- Job: hold a tow rope's loop under a drone until a sliding pin is drawn out.
- Datum: the hub plate's underside at the rope's centre. x runs along the pin, y along the tow.
- Hub plate: 2 mm, with 3.4 mm holes at x = -6 and 17, y = ±10 mm.
- Pin: 3.96 mm, 23 mm below the plate. Shut, it reaches from its shoulder at x = 22 to x = -8. It draws back 13.3 mm and must stay guided.
- The pin runs in dry bushes, 5.5 mm outside and 4 mm long.
- Rope: up to 3.5 mm. The freed loop must fall clear to the rear.
- Load: 80 N, or 200 N when snagged, down or backward.
- Room: x from -20 to 22. A servo on the -y side leaves 16 mm at the plate and 12 mm lower down.
- Dust and dew. 200 a year.

The bushes must lie in one line, so the fork is a single block of 6061-T6, milled and anodised, with one 5.5 mm bore right through.

The gap is 7 mm, twice the thickest rope, and open below, in front and behind. The far cheek is 7 mm long and holds one bush at the gap. The near cheek is 18 mm long and holds two, 14 mm between centres. They guide the pin when its tip has left the gap.

Both cheeks are 12 mm wide, which leaves 3.25 mm beside the bore, and they end 29 mm down, with 3.25 mm below it. A snag puts about 100 N on each side of the gap: 100 × 18 / 131 mm³ = 14 MPa at the root of the 7 mm cheek, with its rounded corners.

Corners of 3 mm radius and a 1 mm bevel below spare the rope. The 32 × 28 × 5 mm base has four M3 threads, so the screws go in from above.

The part in build123d (millimetres):

```python
"""Fork. The face at z = 0 bears under the hub."""

from build123d import *

ARM_Z = 290  # arm axes above the floor
PLATE_T = 2
M3 = 3
CLAMP_H = 15.5
GRIP = CLAMP_H + PLATE_T  # from a tube's axis to the outer face of a plate
HUB_BOTTOM = ARM_Z - GRIP
RELEASE_Z = HUB_BOTTOM - 23
FORK_GAP, FORK_CHEEK, FORK_GUIDE, FORK_W = 7, 7, 18, 12
FORK_BASE_W, FORK_BASE_T, FORK_H, FORK_CORNER, FORK_BEVEL = 28, 5, 29, 3, 1
FORK_X = (-FORK_GAP / 2 - FORK_CHEEK, FORK_GAP / 2 + FORK_GUIDE)
FORK_SCREWS = [(x, y) for x in (-6, 17) for y in (-10, 10)]
LINER_D = 5.5

length, middle = FORK_X[1] - FORK_X[0], sum(FORK_X) / 2
with BuildPart() as fork:
    with BuildSketch():
        with Locations((middle, 0)):
            RectangleRounded(length, FORK_BASE_W, FORK_CORNER)
    extrude(amount=-FORK_BASE_T)
    with BuildSketch():
        with Locations((FORK_X[0] + FORK_CHEEK / 2, 0)):
            RectangleRounded(FORK_CHEEK, FORK_W, FORK_CORNER)
        with Locations((FORK_X[1] - FORK_GUIDE / 2, 0)):
            RectangleRounded(FORK_GUIDE, FORK_W, FORK_CORNER)
    extrude(amount=-FORK_H)
    chamfer(fork.edges().group_by(Axis.Z)[0], FORK_BEVEL)
    with Locations(*FORK_SCREWS):
        Hole(M3 / 2)
    with Locations(Plane.YZ.shift_origin((0, 0, RELEASE_Z - HUB_BOTTOM))):
        Hole(LINER_D / 2)

result = fork.part
```
